Oil fillers, drains, vents and grease nipples on a machine tool's table look alike, so seven small labels mark them. This is the blank; the wording is applied later.

- It lies on flat, painted or machined iron, with no holes to fix it by.
- The tightest place, between a filler plug and a round cap, leaves 36 × 15 mm.
- Coolant, oil and wiping cloths pass over it for years.
- It must not catch a cloth or a hand.
- 420 are needed a year.

One size for all seven places saves sorting, so the tightest place decides it: 34 × 14 mm fits there with 2 mm to spare in length and 1 mm in height.

The blank is aluminium 5052, which resists coolant and needs no paint. At 1 mm it stays flat when handled, yet stands so little above the iron that a cloth slides over it. The corners are rounded to 1 mm for the same reason. A square upper edge would stand 1 mm proud, and a laser leaves it sharp enough to snag a cloth or cut a finger. So the upper and lower edges are rounded to 0.3 mm all round, and the burr is taken off the back, before the blank is glued on; tumbling does both.

There are no holes, because the places offer no threads; the plain back gives the glue a flat of about 447 mm², 28 mm² less than a square edge would leave. Many blanks nest in one sheet, and a laser cuts 420 a year without a punch tool.

CAD program (OpenSCAD, mm):

```openscad
// Tag.

$fn = 96;

TAG = [34, 14];  // stuck on beside the fillers, the drain and the grease nipple
TAG_EDGE = 0.3;  // radius of the upper and lower edges, from tumbling: no cloth or finger catches on them
gauge = 1;
radius = 1;      // corners of the outline

// A disc with rounded upper and lower edges, standing on z = 0.
module corner() {
    rotate_extrude()
        hull() {
            square([radius - TAG_EDGE, gauge]);
            for (z = [TAG_EDGE, gauge - TAG_EDGE])
                translate([radius - TAG_EDGE, z])
                    circle(r = TAG_EDGE);
        }
}

module tag() {
    hull()
        for (x = [-1, 1], y = [-1, 1])
            translate([x * (TAG[0] / 2 - radius), y * (TAG[1] / 2 - radius), 0])
                corner();
}

tag();
```
